Under the nose of a camera drone, this part carries a 7 g tilting camera, a video board and a downward camera. Coordinates: x right, y forward, z up from the floor.

The body's belly is at z = 8 up to y = 31, then steps up; screws 1.4 mm thick go up into it at (±14.1, 49.8). From y = 4 forward the belly is open over x = ±12.4, which makes room for the board. Behind this part a hatch is screwed up against the belly, and its front edge holds up the part's rear by a tongue 10 mm wide, at z = 7 to 8. A separate cap closes the part at z = 18.5, the height of the tilt axis, which is at y = 72.8; its screws are at (±23, 65.8). The camera has 7.0 mm journals and is 37.5 mm wide over its collars. Around its axis at x = -22.1 sits an O-ring of 1.5 mm cord on a 4.1 mm hub, to be gripped so that it slips at about 15 N mm. A lug at x = 20.5 to 23, 2.1 to 3.8 mm under the axis, has its front face at y = 74.5 when the camera is level, and must stop there. The board, 23.6 x 23 mm, has holes at (9.2, 26.8) and (-9.2, 9.0) and gives off up to 2 W. The downward camera is 8 mm square with a 5 mm barrel 2.6 mm long, at (-8.3, 42.6). The tilting camera's flat cable and its motor's two leads come in through the front wall, and the board's wire antenna goes out through the floor at (7.6, 4.9). Yearly need: 100,000.

Everything goes in from above before the cap closes, so I make an open tray with two forked arms, moulded in ABS and drawn straight up and down. The bearings are half bores of 7.2 mm in the rim at axis height. They need no slides, and the camera simply drops in.

The cheeks are hollow, with 1.1 mm walls and a 6.5 mm radius about the axis. In the left one a 2 mm rib has a 6.6 mm half bore. It leaves 1.25 mm for the 1.5 mm cord, a squeeze of 17%. In the right one a rib meets the lug when the camera is level.

The floor is 1.6 mm thick. Under the board and just ahead of it, 18 slots of 4.2 x 1.3 mm give the air about 90 mm² of opening. Bosses hold the board at z = 10, clear of the floor.

The downward lens ends 0.6 mm inside its bezel, and two bumpers reach 0.6 mm lower still, so they touch first. A matching bezel beside it holds a moulded dummy lens.

The model, in CadQuery:

```python
"""Camera carrier."""

import math
import cadquery as cq

WALL = 1.1
DRAFT = math.tan(math.radians(1))
RIB = 1.2
PLAY = 0.1
PILOT = 1.1
CLEAR = 1.6
COUNTERBORE = 3.1
BOSS = 3.2
BELLY = 8.0
CHIN = 31.0
CARRIER_Z, CARRIER_FLOOR, CARRIER_REAR, CARRIER_FRONT = 5.0, 1.6, 2.6, 51.0
TILT_Y, TILT_Z, CHEEK_R, CHEEK_X = 72.8, 18.5, 6.5, (19.0, 27.3)
FORK_ROWS = [(47.5, 9.5, 17.2, 13.4), (51.5, 11.6, 18.2, 13.2), (56, 15.2, 21.2, 11.0), (62, 18.4, 25.8, 7.8),
             (66, *CHEEK_X, CHEEK_R), (TILT_Y, *CHEEK_X, CHEEK_R)]
CARRIER_SCREW = (14.1, 49.8)
BEZEL_X, BEZEL_Y, BEZEL_D, BEZEL_Z = 8.3, 42.6, 11.2, 3.4
VENT_PITCH, VENT_ROWS, VENT_FIELD = 3.65, (14.8, 23.0, 31.3), (6.6, 40.0)
ANTENNA_AT = (7.6, 4.9)
VIDEO_Z = 10.0
VIDEO_SCREWS = [(9.2, 26.8), (-9.2, 9.0)]
JOURNAL_D = 7.0
CLUTCH_X = (-23.2, -21.0)
CLUTCH_SEAT = 6.6
STOP_X, STOP_T = (21.2, 23.0), 1.7      # sides of the rib that ends the tilt; the front face of the camera's lug ahead of the axis
CHEEK_SCREW = (23.0, 65.8)


def pad(x0, x1, y0, y1, root, tip, draft=0.6 * DRAFT):
    """A drafted rib or pocket, of the given size at its root."""
    inset = draft * abs(tip - root)
    return (
        cq.Workplane("XY", origin=((x0 + x1) / 2, (y0 + y1) / 2, root))
        .rect(x1 - x0, y1 - y0)
        .workplane(offset=tip - root)
        .rect(x1 - x0 - 2 * inset, y1 - y0 - 2 * inset)
        .loft(ruled=True)
    )


def rounded(width, height, r):
    return cq.Sketch().rect(width, height).vertices().fillet(r)


def pin(x, y, root, tip, d, draft=0.6 * DRAFT):
    """A drafted boss or core pin, d across at its tip."""
    length = abs(tip - root)
    way = cq.Vector(0, 0, math.copysign(1, tip - root))
    return cq.Workplane(obj=cq.Solid.makeCone(d / 2 + draft * length, d / 2, length, cq.Vector(x, y, root), way))


def pair(shape):
    """A shape of the right side, and its twin on the left."""
    return shape.mirror("YZ", union=True)


def inner_levels(levels, wall):
    """The levels (height, inset) of the room inside a wall; they run from the closed end to the rim."""
    spots = [cq.Vector(levels[0][0], levels[0][1] + 1), *(cq.Vector(z, inset) for z, inset in levels)]
    sides = [(b - a).normalized() for a, b in zip(spots, spots[1:])]
    moved = [p + cq.Vector(-a.y - b.y, a.x + b.x) * (wall / (1 + a.dot(b)))
             for p, a, b in zip(spots[1:], sides, sides[1:] + sides[-1:])]
    return [(p.x, p.y) for p in moved]


def fork_section(row, wall=0.0, slant=1.0):
    """Half the fork's section."""
    y, x0, x1, depth = row
    tall = depth - wall * (1 + (slant - 1) / 2)
    x0, x1, bevel = x0 + wall * slant, x1 - wall * slant, min(2.2 - wall * 0.7, 0.45 * tall)
    lean = 0.03 * tall
    points = [(x0, 0), (x0 + lean, tall), (x1 - lean - bevel, tall), (x1 - lean, tall - bevel), (x1, 0)]
    return cq.Wire.makePolygon([cq.Vector(x, y, TILT_Z - z) for x, z in points], close=True)


def fork(wall=0.0):
    """The right arm of the fork with its round cheek."""
    sections = [fork_section(row, wall, 1.25 if row[0] < 66 else 1) for row in FORK_ROWS]
    cheek = cq.Solid.revolve(sections[-1], [], 90, cq.Vector(0, TILT_Y, TILT_Z), cq.Vector(1, TILT_Y, TILT_Z))
    return cq.Workplane(obj=cq.Solid.makeLoft(sections, True)).union(cq.Workplane(obj=cheek))


def under_carrier_rim():
    profile = [(-40, -30), (110, -30), (110, TILT_Z), (CHIN + 1.2, TILT_Z), (CHIN + 0.05, BELLY), (-40, BELLY)]
    return cq.Workplane("YZ").polyline(profile).close().extrude(70, both=True)


def carrier_plan(z, inset):
    """The tray's outline at a height, with its sides moved in by inset."""
    x0, x1 = 16.3 - inset, 17.4 - inset
    tail, nose = -6 + inset, CARRIER_FRONT + 1.6 - inset
    jog = inset * math.tan(math.atan2(1.1, 1.0) / 2)
    r = max(1.5 - inset, 0.3)
    return (
        cq.Workplane("XY", origin=(0, 0, z))
        .moveTo(-x0, tail)
        .lineTo(x0, tail)
        .lineTo(x0, 27.5 + jog)
        .lineTo(x1, 28.5 + jog)
        .lineTo(x1, nose - r)
        .tangentArcPoint((-r, r))
        .lineTo(-x1 + r, nose)
        .tangentArcPoint((-r, -r))
        .lineTo(-x1, 28.5 + jog)
        .lineTo(-x0, 27.5 + jog)
        .close()
        .val()
    )


def carrier_skin(wall=0.0):
    levels = [(CARRIER_Z, 2.4), (CARRIER_Z + 2.2, 0.2), (TILT_Z + 1, -DRAFT)]
    if wall:
        levels = inner_levels(levels, wall)
    rear, front = CARRIER_REAR + wall, CARRIER_FRONT - wall
    side = [(rear + 0.1, CARRIER_Z - 3), (front - 0.2, CARRIER_Z - 3), (front + 0.3, 25), (rear - 0.3, 25)]
    tray = cq.Workplane(obj=cq.Solid.makeLoft([carrier_plan(z, inset) for z, inset in levels], True))
    tray = tray.intersect(cq.Workplane("YZ").polyline(side).close().extrude(45, both=True))
    arm = fork(wall)
    skin = tray.union(arm).union(arm.mirror("YZ"))
    if wall:
        under = cq.Workplane("XY").box(40, CARRIER_FRONT, CARRIER_Z + CARRIER_FLOOR * wall / WALL, centered=(True, False, False))
        skin = skin.cut(under)
    return skin


def journal_bores():
    return pair(cq.Workplane("YZ", origin=(CHEEK_X[0] - 0.5, TILT_Y, TILT_Z)).circle((JOURNAL_D + 0.2) / 2).extrude(2.5))


def flex_gate():
    return pad(-5.5, 5.5, CARRIER_FRONT - 2.5, CARRIER_FRONT + 2, TILT_Z + 1, TILT_Z - 6, draft=0.03)


def clutch_seat():
    """The rib in the left cheek whose half bore grips the clutch's O-ring."""
    rib = pad(CLUTCH_X[0] + PLAY, CLUTCH_X[1] - PLAY, CHEEK_SCREW[1], TILT_Y + 7, TILT_Z - 7, TILT_Z)
    bore = (
        cq.Workplane("YZ", origin=(CLUTCH_X[0] - 1, TILT_Y, TILT_Z))
        .circle(CLUTCH_SEAT / 2)
        .extrude(CLUTCH_X[1] - CLUTCH_X[0] + 2)
    )
    return rib.cut(bore).intersect(fork(WALL / 2).mirror("YZ"))


def tilt_stop():
    """The level rib in the right cheek that the camera's lug meets."""
    rib = pad(*STOP_X, TILT_Y + STOP_T + 0.03, TILT_Y + 7, TILT_Z - 0.03, TILT_Z - 7, draft=-0.52 * DRAFT)
    return rib.intersect(fork(WALL / 2))


def cheek_boss(length):
    """A web from wall to wall of the right cheek."""
    y = CHEEK_SCREW[1]
    web = pad(15, 30, y - length / 2, y + length / 2, TILT_Z, TILT_Z - 7, draft=-0.52 * DRAFT)
    return web.intersect(fork(WALL / 2))


def vent_columns():
    return [VENT_PITCH * (k - 2.5) for k in range(6)]


floor = CARRIER_Z + CARRIER_FLOOR
carrier = carrier_skin().cut(carrier_skin(WALL)).intersect(under_carrier_rim())

# Vent: six sunken lanes with three slots each
for x in vent_columns():
    carrier = carrier.cut(pad(x - 1.4, x + 1.4, *VENT_FIELD, CARRIER_Z - 0.1, CARRIER_Z + 0.6, draft=0.3))
slots = (
    cq.Workplane("XY", origin=(0, 0, CARRIER_Z - 1))
    .pushPoints([(x, y) for x in vent_columns() for y in VENT_ROWS])
    .slot2D(4.2, 1.3, 90)
    .extrude(3)
)
antenna = cq.Workplane("XY", origin=(*ANTENNA_AT, CARRIER_Z - 1)).circle(0.7).extrude(3)
carrier = carrier.cut(slots).cut(antenna)
for y in (3.9, 5.3):
    carrier = carrier.cut(pad(-3.8, 2.4, y - 0.35, y + 0.35, CARRIER_Z - 0.1, CARRIER_Z + 0.4, draft=0.2))

# Lens pad, bezels and bumpers
lens_pad = (
    cq.Workplane("XY", origin=(0, BEZEL_Y + 1.7, CARRIER_Z + 0.3))
    .placeSketch(rounded(27.6, 6.6, 0.5), rounded(27.06, 6.06, 0.3).moved(cq.Location(cq.Vector(0, 0, -0.9))))
    .loft(ruled=True)
)
bumper = (
    cq.Workplane("XY", origin=(12.3, 32.5, CARRIER_Z + 0.3))
    .placeSketch(rounded(2.8, 18.2, 0.3), rounded(2.4, 8.4, 0.3).moved(cq.Location(cq.Vector(0, -1.1, -2.5))))
    .loft(ruled=True)
)
carrier = (
    carrier.union(lens_pad)
    .union(pair(bumper))
    .union(pair(pin(BEZEL_X, BEZEL_Y, floor - 0.2, BEZEL_Z, BEZEL_D - 0.2, 0.05)))
)
for d, depth in ((9.4, 0.6), (8.0, 1.2)):
    carrier = carrier.cut(pair(pin(BEZEL_X, BEZEL_Y, BEZEL_Z - 0.1, BEZEL_Z + depth, d, 0.15)))
# the right bezel holds a moulded dummy lens
dummy = (
    cq.Workplane("XY", origin=(BEZEL_X, BEZEL_Y, BEZEL_Z + 1.2))
    .circle(1.3)
    .polarArray(3.1, 0, 360, 8)
    .circle(0.5)
    .extrude(0.4)
)
lens_hole = cq.Workplane("XY", origin=(-BEZEL_X, BEZEL_Y, BEZEL_Z)).circle(3.2).extrude(floor + 1 - BEZEL_Z)
carrier = (
    carrier.cut(dummy)
    .cut(lens_hole)
    .cut(pin(0, BEZEL_Y + 1.4, CARRIER_Z - 0.7, CARRIER_Z + 0.3, 1.8, 0.45))
)

# Inside: screw towers, board bosses, the belly camera's nest, the tongue that the hatch behind holds up
tower = pin(*CARRIER_SCREW, CARRIER_Z, TILT_Z, 5.0).intersect(carrier_skin(WALL / 2))
tongue = cq.Workplane("XY", origin=(0, CARRIER_REAR - 1.6, BELLY - 1)).box(10, 2.1, 1, centered=(True, False, False))
carrier = carrier.union(pair(tower))
for x, y in VIDEO_SCREWS:
    carrier = carrier.union(pin(x, y, floor - 0.5, VIDEO_Z, BOSS))
carrier = carrier.union(clutch_seat()).union(tongue)
for s in (1, -1):
    y = BEZEL_Y + s * 4.6
    carrier = carrier.union(pad(-BEZEL_X - 2.5, -BEZEL_X + 2.5, y - 0.5, y + 0.5, floor - 0.2, floor + 2.8))
carrier = (
    carrier.union(tilt_stop())
    .union(pair(cheek_boss(RIB)))
    .union(pair(pin(*CHEEK_SCREW, TILT_Z - CHEEK_R + 0.8, TILT_Z, BOSS)))
    .cut(pair(pin(*CHEEK_SCREW, TILT_Z + 1, TILT_Z - 4.6, PILOT, 0.5 * DRAFT)))
    .cut(journal_bores())
    .cut(flex_gate())
    .cut(pair(pin(*CARRIER_SCREW, CARRIER_Z - 1, TILT_Z - 1.3, COUNTERBORE - 0.2)))
)
for x, y in VIDEO_SCREWS:
    carrier = carrier.cut(pin(x, y, VIDEO_Z + 1, floor - 0.3, PILOT, 0.5 * DRAFT))
carrier = carrier.cut(pair(cq.Workplane("XY", origin=(*CARRIER_SCREW, TILT_Z - 2)).circle(CLEAR / 2).extrude(3)))

result = carrier
```
